In the differential of a robot's wrist, this gear drives the tool's gear at a right angle, 1:1. The mating gear will copy the teeth chosen here. Distances are from the point where the axes cross.
- Shaft: 8 mm, with a flat 3.6 from the axis.
- A bearing, 8 × 12 × 3.5, has its face at 21, flush with a wall that doesn't turn with the gear. Its inner ring reaches 9.3 across, and its outer ring begins at 10.9.
- The gears turn in a bore of 41.6.
- Shims behind the tool's gear set how deep the teeth mesh.
- Torque is 1.2 N m with the full load, at low speed and in both directions.
- The joint's angle sensors sit behind the gears, so a little backlash is allowed.
- 100 are needed each year.

Few, thick teeth suit a plastic gear at low speed. Thirteen of module 3 give a pitch diameter of 39, and the heels are trimmed to 40 to turn in the 41.6 bore. At a mean radius of 15 mm, 1.2 N m puts 80 N on a tooth; I estimate 8 MPa in its root and 12 in the fillet. A pressure angle of 25° thickens the root, and the fillets are generous.

That stress allows sintered PA12, which needs no gear cutter. The gear is printed on its axis, then held by its teeth while the bore is milled to 8.03. So the bore runs true to the teeth, and the gear is bonded on the shaft. Small reliefs clear the corners of the flat, which a round cutter can't reach.

A nose 9.8 across touches only the bearing's inner ring, and keeps the heel 0.5 mm off the wall. The teeth are thinned for 0.2 mm of backlash, so that they don't bind. Sintered flanks can be 0.1 mm off on each gear, which would use that up, so the shims behind the tool's gear are chosen to restore it, and the pair is run in.

The part in CadQuery (millimetres):

```python
"""Far mitre gear."""

import math
import cadquery as cq

SMALL_LEAD_IN = 0.3
BOND = 0.03  # play of a machined bore that centres a piece on its shaft and is bonded there
SPINDLE_D = 8
SPINDLE_FLAT = 3.6
BEVEL_MODULE, BEVEL_TEETH, BEVEL_PRESSURE, BEVEL_FILLET, BEVEL_TOE, BEVEL_BACK = 3, 13, 25, 0.9, 0.55, 21
BEVEL_D, BEVEL_DEDENDUM, BORE_RELIEF = 40, 1.2, 1.5  # the heels are trimmed to that diameter and to the back face, as in any differential
BEVEL_BACKLASH = 0.2
SHIM = 0.5


def turned(profile):
    """Revolves (radius, height) corners about an upright axis."""
    return cq.Workplane("XZ").polyline(profile).close().revolve(360, (0, 0), (0, 1))


def flatted(d, flat, height):
    """The section of a shaft with a flat toward +x."""
    y = math.sqrt(d * d / 4 - flat * flat)
    return cq.Workplane("XY", origin=(0, 0, height)).moveTo(flat, -y).threePointArc((-d / 2, 0), (flat, y)).close()


def flatted_bore(d, flat, floor, mouth, gap):
    """Slips on a shaft of that section, with a lead-in at its mouth."""
    wide = gap + SMALL_LEAD_IN
    inside = flatted(d + 2 * gap, flat + gap, min(floor, mouth)).extrude(abs(mouth - floor))
    lead_in = cq.Solid.makeLoft([
        flatted(d + 2 * gap, flat + gap, mouth - math.copysign(SMALL_LEAD_IN, mouth - floor)).val(),
        flatted(d + 2 * wide, flat + wide, mouth).val(),
    ])
    return inside, lead_in


BEVEL_PITCH = BEVEL_MODULE * BEVEL_TEETH / 2
BEVEL_CONE, MITRE = BEVEL_PITCH * math.sqrt(2), math.radians(45)
BASE_CONE = math.asin(math.sin(MITRE) * math.cos(math.radians(BEVEL_PRESSURE)))
ROOT_CONE, TIP_CONE = (MITRE + math.atan(share * BEVEL_MODULE / BEVEL_CONE) for share in (-BEVEL_DEDENDUM, 1))
BEVEL_DEPTH = BEVEL_DEDENDUM * BEVEL_MODULE / math.sqrt(2)
BEVEL_TOE_FACE = (BEVEL_PITCH + BEVEL_DEPTH) * BEVEL_TOE


def half_tooth(cone):
    """Half the angle that a tooth takes up on a cone about the gear's axis: its flanks are spherical involutes."""
    def unrolled(c):
        return math.acos(min(1, math.cos(c) / math.cos(BASE_CONE))) / math.sin(BASE_CONE) - math.acos(min(1, math.tan(BASE_CONE) / math.tan(c)))
    return (math.pi * BEVEL_MODULE - BEVEL_BACKLASH) / (4 * BEVEL_PITCH) + unrolled(MITRE) - unrolled(cone)


def bevel_tooth(scale):
    """The section of a mitre tooth square to its pitch line, at that share of the cone distance."""
    pitch_line = cq.Vector(1, 0, 1).normalized()

    def corner(cone, turn):
        ray = cq.Vector(math.sin(cone) * math.cos(turn), math.sin(cone) * math.sin(turn), math.cos(cone))
        return ray * (BEVEL_CONE * scale / ray.dot(pitch_line))

    cones = [BASE_CONE + (TIP_CONE - BASE_CONE) * (k / 5) ** 2 for k in range(6)]
    foot, sunk = half_tooth(BASE_CONE) + BEVEL_FILLET / BEVEL_PITCH, BEVEL_FILLET / BEVEL_CONE
    edges = []
    for side in (-1, 1):
        flank = cq.Edge.makeSpline([corner(cone, side * half_tooth(cone)) for cone in cones])
        root_end = corner(ROOT_CONE - sunk / 5, side * foot)
        root = cq.Edge.makeTangentArc(flank.startPoint(), flank.tangentAt(0) * -1, root_end)
        edges += [flank, root, cq.Edge.makeLine(root_end, corner(ROOT_CONE - 2 * sunk, side * foot))]
    for cone, turn in ((TIP_CONE, half_tooth(TIP_CONE)), (ROOT_CONE - 2 * sunk, foot)):
        edges.append(cq.Edge.makeLine(corner(cone, -turn), corner(cone, turn)))
    return cq.Wire.assembleEdges(edges)


d = SPINDLE_D
flat = SPINDLE_FLAT
back = BEVEL_BACK
nose = SPINDLE_D + 1.8

r, z, heel = BEVEL_PITCH - BEVEL_DEPTH, BEVEL_PITCH + BEVEL_DEPTH, BEVEL_BACK - SHIM
toe, rim = 2 * BEVEL_PITCH * (BEVEL_TOE + 0.01), BEVEL_D / 2
tooth = cq.Workplane(obj=cq.Solid.makeLoft([bevel_tooth(BEVEL_TOE - 0.05), bevel_tooth(1.02)]))

gear = turned([(0, 0), (r * BEVEL_BACK / z, BEVEL_BACK), (0, BEVEL_BACK)])
for k in range(BEVEL_TEETH):
    gear = gear.union(tooth.rotate((0, 0, 0), (0, 0, 1), k * 360 / BEVEL_TEETH))
gear = gear.intersect(turned([(0, BEVEL_TOE_FACE), (toe - BEVEL_TOE_FACE, BEVEL_TOE_FACE), (rim, toe - rim), (rim, heel), (0, heel)]))
gear = gear.union(cq.Workplane("XY", origin=(0, 0, BEVEL_PITCH)).circle(nose / 2).extrude(back - BEVEL_PITCH))
for mouth in (BEVEL_TOE_FACE, back):
    for tool in flatted_bore(d, flat, (BEVEL_TOE_FACE + back) / 2, mouth, gap=BOND / 2):
        gear = gear.cut(tool)
gear = gear.cut(
    cq.Workplane("XY")
    .pushPoints([(flat - 0.3, side * math.sqrt(d * d / 4 - flat * flat)) for side in (-1, 1)])
    .circle(BORE_RELIEF / 2)
    .extrude(back)
)

result = gear
```
